- This part lies between a steel post and the soft aluminium carrier that the post is screwed into. It gives the post's shoulder a hard seat while the post is turned tight.
- Datum: the post's axis, on the carrier's flat face, which is 11 mm wide.
- Post: shoulder 5 mm across. Its M3 stud reaches 5.5 mm below the shoulder, and the first 1 mm has no thread. At least 4 mm of thread must engage in the carrier, which also centres the post.
- Carrier: two M1.6 threads, 10.5 mm along the face from the post and 2 mm each side of the centreline, for screws with 3 mm heads. The part must not turn with the post.
- Load: up to 3.5 N sideways on the post, 11.2 mm above the part.
- Surroundings: clean room air, 10 to 40 °C.
- Quantity: 450 a year.

A flat plate does this job: the post's shoulder rubs on steel instead of aluminium, and two screws 10.5 mm away stop the plate from turning. It is 304 stainless sheet, laser-cut to outline, drilled, tumbled and blackened.

- **Thickness, 1.5 mm.** The plate must be at least 1 mm thick to take up the unthreaded part of the stud, and at most 5.5 − 4 = 1.5 mm to leave 4 mm of thread in the carrier. The thicker end of that range makes the stiffer seat.
- **Outline, 16.5 × 9 mm.** It leaves 1 mm of metal beyond the post's shoulder at one end, and 1 mm beyond the screw heads at the other end and at both sides.
- **Holes.** The post's hole is 3.2 mm, so the carrier's thread and not the plate centres the post. The screw holes are 1.8 mm. A third 1.8 mm hole lies between post and screws.
- **Load.** The side force tips the post with 3.5 × 11.2 = 39 N·mm. Over the shoulder's 2.5 mm radius, 16 N of tension in the stud holds that.

CAD program (FreeCAD, mm):

```python
"""Post foot. z = 0 is the carrier's flat face; the post's axis is at x = -15.5, y = 0, and the screws lie from it toward +x."""

import FreeCAD as App
import Part
from FreeCAD import Vector

CLEAR = {1.6: 1.8, 2: 2.4, 2.5: 2.9, 3: 3.4, 6: 6.6}
STEP_X = (-19, -2.5)
FOOT_W, FOOT_T, FOOT_R, FOOT_HOLE, FOOT_SCREWS = 9, 1.5, 1, 3.2, [(-5, -2), (-5, 2)]
POST_X = -15.5
FOOT_EYE = (-10.5, 0)


def hole(x, y, diameter):
    return Part.makeCylinder(diameter / 2, FOOT_T + 2, Vector(x, y, -1))


foot = Part.makeBox(STEP_X[1] - STEP_X[0], FOOT_W, FOOT_T, Vector(STEP_X[0], -FOOT_W / 2, 0))
corners = [e for e in foot.Edges if e.BoundBox.ZLength > FOOT_T / 2]
foot = foot.makeFillet(FOOT_R, corners)

holes = [hole(x, y, CLEAR[1.6]) for x, y in FOOT_SCREWS + [FOOT_EYE]]
holes.append(hole(POST_X, 0, FOOT_HOLE))

result = foot.cut(holes)
Part.show(result)
```
